Under a laser welder's forearm, a work light and a gas nozzle need a firm place to hang. The forearm is a tube of 120 mm diameter. Distances run along it from the elbow's axis. A bench inside the tube has M5 threads at 180, 620 and 810 mm, which can be reached from below through the tube's wall, and the same screws must pull that bench tight.

Two holders sit at 492 and 742 mm. Each straddles the piece with a slot 16.3 mm wide and 4 mm deep, and is clamped by an M5 lever 10 mm nearer the elbow. A collar ends at 108 mm and cable grommets begin at 839 mm. Operators tug at the nozzle's hose with perhaps 50 N. One per machine, 60 a year.

The holders' slots ask for a straight bar 16 mm wide, and the three screws ask for one that can act as a long washer for the bench. A 16 × 10 mm aluminium profile, sawn to 706 mm, does both. It runs from 120 to 826 mm, clear of collar and grommets. The two shallow grooves in each flank come with the profile.

Three M5 heads sink 5 mm into the underside, so the holders pass over a flat face. The 5 mm left under each head carries the clamping force.

The clamp levers screw into M5 threads that run through the full 10 mm, twice the screw's diameter, since aluminium threads that are undone often wear. The bar's flanks stop a holder from twisting when the hose is pulled. Its flat top rests on the round tube along one line, with a gap of 0.5 mm at the edges.

CAD program (CadQuery, mm):

```python
"""Accessory rail."""

import cadquery as cq

BENCH_FROM = 120
BENCH_TO = 836
BENCH_SCREWS = (180, 620, 810)
HOLDERS_X = (492, 742)
ACCESSORY_SIDE = [(8, 0), (8, -2.5), (7, -2.5), (7, -4), (8, -4), (8, -6), (7, -6), (7, -7.5), (8, -7.5), (8, -10)]
M5, M5_CLEARANCE, M5_COUNTERBORE = 5, 5.5, 10

underside = cq.Workplane(cq.Plane(origin=(0, 0, -10), xDir=(1, 0, 0), normal=(0, 0, -1)))

result = (
    cq.Workplane("YZ", origin=(BENCH_FROM, 0, 0))
    .polyline(ACCESSORY_SIDE + [(-y, z) for y, z in ACCESSORY_SIDE[::-1]])
    .close()
    .extrude(BENCH_TO - 10 - BENCH_FROM)
    .copyWorkplane(underside)
    .pushPoints([(x, 0) for x in BENCH_SCREWS])
    .cboreHole(M5_CLEARANCE, M5_COUNTERBORE, 5)
    .copyWorkplane(underside)
    .pushPoints([(x - 10, 0) for x in HOLDERS_X])
    .hole(M5)
)
```
